This is the right hand of a small teaching robot. It doesn't move; it should read as a hand with four fingers and a thumb, and hold a light object of 50 g hung over the fingers.

Measure from the elbow axis: x toward the fingertips, y outward from the body, z backward. The forearm ends in four hollow bosses at x = 62.5 and 72.5, z = ±9, with their ends at y = -3.3. They take 2.2 mm tapping screws, put in from the body's side. Up to x = 80 the forearm covers everything above y = -3.3, and leaves 21 mm on each side of the middle.

The tips should reach about x = 100. As the arm swings, the hand passes the thigh, so stay above y = -32. The thumb points forward.

When the robot falls, 18 N may press on the fingertips across the hand. We need 10,000 a year.

A rigid hand can be one thin shell, open toward the body. That moulds in PC-ABS without slides and weighs little.

The back of the hand starts as a flat tongue, 36 mm wide and 2 mm thick, which lies against the four bosses and has 2.4 mm holes for the screws. From x = 82 it curls inward to form the fingers, and ends near y = -25, clear of the thigh. With the arm held forward, the thumb is up and the curl opens sideways, so an object hangs by a loop over the fingers' upper edge. Only friction keeps the loop from sliding off the tips, so the arm must stay about level.

Separate fingers would be weak and would catch in things. Three grooves, 1.2 mm wide, 0.5 mm deep and 9 mm apart, mark four fingers on one solid sheet. The thumb is a lobe of the front side wall, which reaches down to y = -18 there.

The tips reach x = 102.2, and the fall load bends the tongue most at the last screws: 18 N × 29.7 mm = 535 N mm. The flat plate alone, less two holes, has 20.8 mm³, so it sees 26 MPa, about half of what PC-ABS bears.

CAD program (build123d, mm):

```python
"""Right hand."""

import functools
import math
from build123d import *

TAPPING_FREE = 2.4
WALL = 2
DRAFT = 0.7
SLOPE = math.tan(math.radians(DRAFT))
WRIST_Y, HAND_HALF = -3.3, 18
HAND_SCREWS = [(x, z) for x in (62.5, 72.5) for z in (-9, 9)]
HAND_BACK = [(59, WRIST_Y, 0), (82, WRIST_Y, 3), (95, -12, 7), (103, -26, 0)]  # x, y, blend
FINGER_RIM = [(55, -7), (80, -9, 4), (90, -15.5, 6), (97, -27), (108, -22)]
THUMB_RIM = [(55, -7), (67, -7, 1), (69, -17, 3), (77, -18, 3), (81, -13, 1), (90, -16, 4), (97, -27), (108, -22)]


def outline(points):
    """A polygon whose corners (x, y, r) are rounded."""
    with BuildSketch() as sketch:
        with BuildLine():
            Polyline([p[:2] for p in points], close=True)
        make_face()
        for x, y, radius in (p for p in points if len(p) > 2):
            fillet(sketch.vertices().sort_by_distance((x, y, 0))[0], radius)
    face = sketch.sketch.faces()[0]
    return face if face.normal_at().Z > 0 else -face


def prism(plane, points, start, end, draft=0.0):
    """The outline on plane, from start to end along its normal, widening by draft."""
    face = plane.offset(start) * outline(points)
    if not draft:
        return Solid.extrude(face, plane.z_dir * (end - start))
    grown = outline(points).outer_wire().offset_2d(abs(end - start) * math.tan(math.radians(draft)))
    return Solid.make_loft([face.outer_wire(), plane.offset(end) * grown], ruled=True)


def posts(plane, spots, d, start, end, draft=0.0):
    """Round posts or holes of diameter d at start, widening by draft toward end."""
    length, way = abs(end - start), plane.z_dir * math.copysign(1, end - start)
    bases = [Plane(plane.from_local_coords((x, y, start)), z_dir=way) for x, y, *_ in spots]
    if draft:
        return [Solid.make_cone(d / 2, d / 2 + length * math.tan(math.radians(draft)), length, base) for base in bases]
    return [Solid.make_cylinder(d / 2, length, base) for base in bases]


def under(rim, z0=-90, z1=90):
    """All that lies at lower y than the line rim, between two heights."""
    return prism(Plane.XY, [(-40, rim[0][1]), *rim, (160, rim[-1][1]), (160, -90), (-40, -90)], z0, z1)


def eased(points, blends, closed):
    """Control points of a polyline whose corners start to round so far before each point."""
    out = []
    for i, (p, blend) in enumerate(zip(points, blends)):
        if not closed and i in (0, len(points) - 1):
            out.append(p)
            continue
        before, after = (p + (points[k] - p) * (blend / max((points[k] - p).length, (blend + blends[k]) / 0.98)) for k in (i - 1, (i + 1) % len(points)))
        out += [before, p, after]
    return out


def moved_in(net, wall):
    """The control net of the face that lies wall inside the given one."""
    count = len(net[0])
    normals = [[(b[(j + 1) % count] - a[j]).cross(b[j] - a[(j + 1) % count]).normalized() for j in range(count)] for a, b in zip(net, net[1:])]
    middle = sum((p for ring in net for p in ring), Vector()) / (count * len(net))
    inward = math.copysign(wall, sum(n.dot(middle - p) for ring, row in zip(net, normals) for p, n in zip(ring, row)))

    def shift(i, j):
        near = [row[k] for row in normals[max(i - 1, 0):i + 1] for k in (j - 1, j)]
        mean = sum(near, Vector()) / len(near)
        return mean * (inward / mean.dot(mean))
    return [[p + shift(i, j) for j, p in enumerate(ring)] for i, ring in enumerate(net)]


def skin(rows, wall=0.0, capped=False):
    """A loft through rows (blend, corners (x, y, z, blend)) with all creases blended; capped rounds the last row into a flat face.
    With wall: the room inside, which runs 1 mm past an open end."""
    rings, blends = [eased([Vector(*c[:3]) for c in corners], [c[3] for c in corners], True) for _, corners in rows], [row[0] for row in rows]
    if capped:
        middle = sum(rings[-1], Vector()) / len(rings[-1])
        rings, blends = rings + [[middle + (p - middle) * 0.2 for p in rings[-1]]], blends + [0]
    net = [list(ring) for ring in zip(*(eased(column, blends, False) for column in zip(*rings)))][:-1 if capped else None]
    if wall:
        outer, net = net, moved_in(net, wall)
        for end, next_in in ((0, 1), (-1, -2))[:1 if capped else 2]:
            a, b, c = (outer[end][k * len(outer[end]) // 3] for k in range(3))
            normal = (b - a).cross(c - a).normalized()
            normal *= math.copysign(1, normal.dot(a - outer[next_in][0]))
            ways = [p - q for p, q in zip(outer[end], outer[next_in])]
            net[end] = [p + way * ((1 + normal.dot(a - p)) / normal.dot(way)) for p, way in zip(net[end], ways)]
    count = len(net[0])
    around = [span for j in range(0, count, 3) for span in ((j, j + 1, j + 2), (j + 2, (j + 3) % count))]
    along = [span for i in range(0, len(net) - 1, 3) for span in ((i, i + 1), (i + 1, i + 2, i + 3)) if span[-1] < len(net)]
    faces = [Face.make_bezier_surface([[net[i][j] for j in js] for i in span]) for span in along for js in around]
    faces += [Face(Wire([Edge.make_bezier(*(ring[j] for j in js)) for js in around])) for ring in (net[0], net[-1])]
    return Solid(Shell(faces)).fix()


FLANK = Plane((0, 0, 0), x_dir=(1, 0, 0), z_dir=(0, 1, 0))  # (x, -z), its normal is +y


def hand_ring(x, y):
    return [(x, v, side * (HAND_HALF - v * SLOPE), 3) for v, side in ((y, 1), (-45, 1), (-45, -1), (y, -1))]


HAND = [(blend, hand_ring(x, y)) for x, y, blend in HAND_BACK]
FINGER_PITCH = 9


def hand_rim():
    return under(FINGER_RIM, z1=0).fuse(under(THUMB_RIM, z0=0))


@functools.cache
def make_left_hand():
    """Four rigid fingers, a thumb, and a tongue that is screwed into the forearm."""
    with BuildPart() as grooves:
        with Locations(*[(100, -20, k * FINGER_PITCH) for k in (-1, 0, 1)]):
            Box(26, 40, 1.2)
        add(skin(HAND, 0.5), mode=Mode.SUBTRACT)
    with BuildPart() as hand:
        add(skin(HAND))
        add(skin(HAND, WALL), mode=Mode.SUBTRACT)
        add(hand_rim(), mode=Mode.SUBTRACT)
        add(grooves.part, mode=Mode.SUBTRACT)
        add(posts(FLANK, HAND_SCREWS, TAPPING_FREE, WRIST_Y - 3, 0), mode=Mode.SUBTRACT)
    return hand.part


with BuildPart() as hand:
    add(mirror(make_left_hand(), about=Plane.XY, mode=Mode.PRIVATE))

result = hand.part
```
